A small release unit on a drone's payload rack needs an outer part that carries its servo and steadies the free ends of three pillars, 14 mm above the rack; dimensions count from the hook's pivot. The pillars take M3 screws at (0, 0), (-11.3, 6.5) and (39, 32), the servo has a 20 × 40 mm case centred on (20, 28) and four M3 screws at 10 × 48 mm round the same point, and a 0.8 mm spring leg must be anchored at (0, 5.5). The servo can stall at 2.5 N m, the pivot passes on about 45 N, and 600 units are built a year for use in the rain.

The loads are small: at stall, each servo screw sees 2.5 / (4 × 0.0245) = 26 N. A flat plate is enough, laser-cut from 3 mm 5052-H32, which resists weather well and is anodised. Its thickness gives the M3 servo screws six turns of thread, so no nuts are needed behind the plate, where the hook moves.

The window is 20.4 × 40.4 mm, which lets the case drop through with 0.2 mm on each side. That leaves 2.3 mm between the window and the threaded holes.

The outline follows the three pillars and the servo's lugs. Beside the window it narrows to a strip of 3.4 mm. The pillar holes are 3.4 mm clearance holes, and a 1.5 mm hole holds the spring's leg. Only the four servo holes are tapped, in a jig.

The part in CadQuery (millimetres):

```python
"""Release cover."""

import math
import cadquery as cq


def cos(angle):
    return math.cos(math.radians(angle))


def sin(angle):
    return math.sin(math.radians(angle))


def polar(radius, angle):
    return radius * cos(angle), radius * sin(angle)


BOTH = (1, -1)
CLEAR = {2: 2.2, 3: 3.4, 4: 4.5, 5: 5.5, 6: 6.6}  # ISO 273 clearance holes
SPLINE = (20, 18)
STOP_R = 13
STOP_ANGLE = 150
COVER_T = 3
POSTS = [polar(STOP_R, STOP_ANGLE), (39, 32)]
SERVO_Y = SPLINE[1] + 10
SERVO_BOLTS = [(SPLINE[0] + 5 * i, SERVO_Y + 24 * j) for i in BOTH for j in BOTH]  # standard servo, 48 x 10


def outline(*corners):
    """A polygonal plate; a corner's third number rounds it."""
    plate = cq.Workplane("XY").polyline([c[:2] for c in corners]).close().extrude(COVER_T)
    for corner in corners:
        if len(corner) == 3:
            x, y, radius = corner
            plate = plate.edges("|Z").edges(cq.selectors.NearestToPointSelector((x, y, COVER_T / 2))).fillet(radius)
    return plate


SPRING_LEG = (0, 5.5)

cover = (
    outline((-17, -7, 4), (30, -7, 4), (45, 20, 4), (45, 38, 4), (34, 58, 3), (7, 58, 3), (5, 24, 3), (-17, 16, 4))
    .cut(cq.Workplane("XY").center(SPLINE[0], SERVO_Y).rect(20.4, 40.4).extrude(COVER_T))
    .faces(">Z")
    .workplane(origin=(0, 0, COVER_T))
    .pushPoints([(0, 0), *POSTS])
    .hole(CLEAR[3])
    .pushPoints(SERVO_BOLTS)
    .hole(3)
    .pushPoints([SPRING_LEG])
    .hole(1.5)
)

result = cover
```
